A soldering robot's iron hangs below its vertical shaft on a short pin, so that the iron's side can be taken off as one. Design that pin. Datum: the joint between the upper and lower holder, where their faces meet.
- Upper holder, aluminium: reamed 10 mm hole, 20 mm deep, blind; the pin stays in it for good
- Lower holder, aluminium: reamed 10 mm hole, 30 mm through, slit and pinched by a screw; it must slide on and off by hand
- A separate dowel stops the lower holder from turning
- Worst load: the iron's tip, 215 mm below the joint, is caught by the work while the table pushes with 130 N
- Nothing may stand out below the lower holder
- 300 a year

The caught tip decides the material. It bends the pin with 130 x 215 = 28 N m, and on a 10 mm section that is 28,000 / 98 = 285 MPa. Aluminium 6061 or soft stainless steel would stay bent. Heat-treated 42CrMo4 yields far above that, so the pin can keep the holders' 10 mm.

It is a plain turned part, 49 mm long, with two diameters. The upper 19 mm goes into the blind hole and stops 1 mm short of its floor. There it measures 10.03 mm, a press fit in the reamed hole. The rest measures 9.98 mm, so the lower holder slides on before its screw closes the slit.

The free end finishes flush with the lower holder's underside. Both ends taper to 9 mm, to start in their holes. It needs no flat or keyway, as the dowel takes the twist.

The model, in CadQuery:

```python
"""Stem. z points up; the joint between the upper and lower holder lies at z = 474."""

import cadquery as cq

PRESS = 0.03
CLAMP_Z = (474, 555)
STEM_D = 10
BAR_Z = (444, 457)


def spin(*profile):
    """Revolves (diameter, z) corners about z."""
    return (
        cq.Workplane("XZ")
        .polyline([(d / 2, z) for d, z in profile])
        .close()
        .revolve(360, (0, 0), (0, 1))
    )


STEM = [
    (0, BAR_Z[0]),
    (STEM_D - 1, BAR_Z[0]),
    (STEM_D - 0.02, BAR_Z[0] + 0.5),
    (STEM_D - 0.02, CLAMP_Z[0]),
    (STEM_D + PRESS, CLAMP_Z[0] + 0.5),
    (STEM_D + PRESS, CLAMP_Z[0] + 18),
    (STEM_D - 1, CLAMP_Z[0] + 19),
    (0, CLAMP_Z[0] + 19),
]

result = spin(*STEM)
```
